This axle joins sprocket and wheel of a chain-driven, skid-steered carrier.

Distances in mm from the hull's centre plane.
- Inner bearing: bore 30, ring from 245 to 283, balls at 267.
- Outer bearing: bore 40, ring from 534 to 583, balls at 553.
- Sprocket: bore 35, 50 long, two opposite keyways for 10 x 8 keys. It sits at 350 to 400 on two axles, 300 to 350 on two, its chain 5.5 inside its outer end. Spacers fill free length.
- Wheel hub: 1:10 taper from diameter 40 at 586, 48 long, one 10 x 8 key, M24 x 1.5 nut.
- It enters from outside, sprocket keys fitted, through a 43 hole in the hull's wall.
- Wheel: middle plane at 660, radius 317.5. Loads: 2.9 kN upward, with 2.3 kN sideways at the ground or 734 N m from an 11 kN chain pull.
- Mud and water outside; 40 a year.

The chain case stresses the axle most: 11 x 127 x 159 / 286 = 777 N m at the outer sprocket place. The wheel's driving push, 734 / 317.5 = 2.3 kN, adds 2.3 x 107 x 127 / 286 = 109 N m, and its upward load 137 N m square to these. Together that is 897 N m, about 310 MPa at 35 mm diameter with keyways. Skidding makes 2.89 x 107 + 734 = 1,043 N m at the outer bearing, or 166 MPa at 40 mm. Both reverse with every turn, so I use heat-treated 42CrMo4, turned and then ground on its seats.

Diameters fall inward from 40 to 35 to 30, so everything inside slides on from the inner tip. The step at 400, with a 0.8 mm radius, sets the sprocket's place. An M12 thread in the inner end takes a bolt and washer that clamp ring, spacers and sprocket against it.

I cut keyways at both sprocket places, so one axle serves all four corners. Two keys share 42 kN, about 200 MPa on their sides; a single one would see 400. Fitted keys measure 42.2 mm across their corners and pass the wall.

The model, in FreeCAD:

```python
"""End axle. One sprocket, on either seat; a spacer fills the other.
Its axis is z, which points outward; z = 0 is the step, 400 from the hull's centre plane."""

import FreeCAD as App
import Part
from FreeCAD import Vector
import math

HUB_FACE_X = 665
INNER_X = 285
AXLE_D, SEAT_D, FIT, STEP_X, STEP_R = 40, 35, 0.02, 400, 0.8  # the sprockets sit on the smaller diameter, against the step
UCF206_BORE, UCF206_LENGTH = 30, 40
RING_SET_BACK = 2
HUB_BACK = -79
TAPER_L = 48
TAPER = 10
SPROCKET_L = 50
SEATS_X = (STEP_X - 2 * SPROCKET_L, STEP_X - SPROCKET_L)  # the inner sprocket place and the outer one
RING_X = INNER_X - RING_SET_BACK  # where the inner bearing's ring ends
END_WASHER_X = INNER_X - UCF206_LENGTH
TAPER_Z = HUB_FACE_X + HUB_BACK - STEP_X
SHOULDER_Z = TAPER_Z + TAPER_L - 2
AXLE_TIP = TAPER_Z + TAPER_L + 20
AXLE_THREAD = 24
RELIEF_W = 4
AXLE_R, SEAT_R, JOURNAL_R = ((d - FIT) / 2 for d in (AXLE_D, SEAT_D, UCF206_BORE))
END_Z, JOURNAL_Z = (x + 1 - STEP_X for x in (END_WASHER_X, RING_X))
OUTER_END = ((AXLE_R, 0), (AXLE_R, TAPER_Z + FIT * TAPER), (AXLE_D / 2 - (TAPER_L - 2) / TAPER / 2, SHOULDER_Z), (10.8, SHOULDER_Z), (10.8, SHOULDER_Z + RELIEF_W),
             (AXLE_THREAD / 2, SHOULDER_Z + RELIEF_W), (AXLE_THREAD / 2, AXLE_TIP - 1.2), (10.8, AXLE_TIP))
BEARING_END = ((JOURNAL_R - 1, END_Z), (JOURNAL_R, END_Z + 1), (JOURNAL_R, JOURNAL_Z), (SEAT_R, JOURNAL_Z + SEAT_R - JOURNAL_R), (SEAT_R, -STEP_R))
END_BOLT_D = 12
END_TAP_DEPTH = 24
END_DRILL_D = 10.2
END_DRILL_DEPTH = 30
KEY_W = 10
KEY_H = 8
KEY_FLOOR = SEAT_D / 2 - 5
# each key: length, floor, middle
HUB_KEY = (40, 14, (TAPER_Z + SHOULDER_Z) / 2)
SPROCKET_KEYS = [(45, KEY_FLOOR, x + SPROCKET_L / 2 - STEP_X) for x in SEATS_X]


def rod(d, start, end):
    """A cylinder along z, from start to end."""
    return Part.makeCylinder(d / 2, end - start, Vector(0, 0, start))


def key_shape(key, w=KEY_W, height=KEY_H, side=1):
    """A round-ended key, or its seat, in a shaft along z."""
    length, floor, middle = key
    x, r = side * floor, w / 2
    low, high = middle - length / 2, middle + length / 2
    a, b = Vector(x, r, low + r), Vector(x, r, high - r)
    c, d = Vector(x, -r, high - r), Vector(x, -r, low + r)
    outline = Part.Wire([
        Part.LineSegment(a, b).toShape(),
        Part.Arc(b, Vector(x, 0, high), c).toShape(),
        Part.LineSegment(c, d).toShape(),
        Part.Arc(d, Vector(x, 0, low), a).toShape(),
    ])
    return Part.Face(outline).extrude(Vector(side * height, 0, 0))


# half section as (radius, height), closed by the fillet in the step's corner
points = [Vector(r, 0, z) for r, z in ((SEAT_R + STEP_R, 0), *OUTER_END, (0, AXLE_TIP), (0, END_Z), *BEARING_END)]
bulge = STEP_R * math.sqrt(0.5)
step_fillet = Part.Arc(points[-1], Vector(SEAT_R + STEP_R - bulge, 0, -STEP_R + bulge), points[0]).toShape()
outline = Part.Wire(Part.makePolygon(points).Edges + [step_fillet])
axle = Part.Face(outline).revolve(Vector(0, 0, 0), Vector(0, 0, 1), 360)

axle = axle.cut(rod(END_BOLT_D, END_Z, END_Z + END_TAP_DEPTH))
axle = axle.cut(rod(END_DRILL_D, END_Z + END_TAP_DEPTH, END_Z + END_DRILL_DEPTH))
axle = axle.cut(key_shape(HUB_KEY))
for key in SPROCKET_KEYS:
    for side in (1, -1):
        axle = axle.cut(key_shape(key, side=side))

result = axle
Part.show(result)
```
